- Guides the fork of a track's idler as it moves to take up slack or recoils over a stone.
- It runs in a slot 30 mm wide in an 8 mm steel plate, and travels 45 mm in all.
- An M12 bolt fixes it to the fork's arm, which lies 0.5 mm behind the plate. The bolt must be tight and the fork still free.
- It also keeps the fork from moving sideways.
- Load: the spring pushes with up to 14.2 kN, 48 mm above the idler's axle, and pairs of bushes 100 mm apart hold the fork level. That is 3.4 kN on each, across the slot.
- Mud and grit, no lubrication. 1,600 a year.

A plain bolt would wear its thread into the slot, so the bush gives it a smooth, cheap face that can be replaced. At 29.4 mm across it has 0.6 of play in the slot, enough for some grit. Being round, it touches the straight side of the slot only on a line. Over 8 mm of plate, 3.4 kN makes about 1,030 MPa there by Hertz's formula, and the plate's S355 begins to yield under such a line at about 600. So the contact beds in: a flat 1.2 mm wide on the bush brings the mean down to 355 MPa (3,400 / (8 x 1.2)), and is only 0.012 mm deep. That is little beside the play, but in grit the wear goes on. Bush and slot must therefore be looked at when the track is off, and a worn bush can be turned on its bolt to a fresh line.

The shank is 9 mm long, 1 more than the plate is thick. The bolt therefore clamps the bush against the arm, and the plate keeps 0.5 on each face. A flange 44 mm across and 5 thick covers the slot's edges and holds the fork sideways. The bore is 13 mm for the M12 bolt.

It is turned from C45 bar in one chucking, as every face is round about one axis. C45 is harder than the plate it rubs on. Zinc plating keeps rust from locking it in store.

CAD program (CadQuery, mm):

```python
"""Slide bush."""

import cadquery as cq

IDLER_SLOT = 30


def turned(profile):
    """A piece turned about z from its profile (radius, z)."""
    return cq.Workplane("XZ").polyline(profile).close().revolve(360, (0, 0), (0, 1))


r = IDLER_SLOT / 2 - 0.3

result = turned([(6.5, 0), (r - 0.5, 0), (r, 0.5), (r, 9), (22, 9), (22, 13), (21, 14), (6.5, 14)])
```
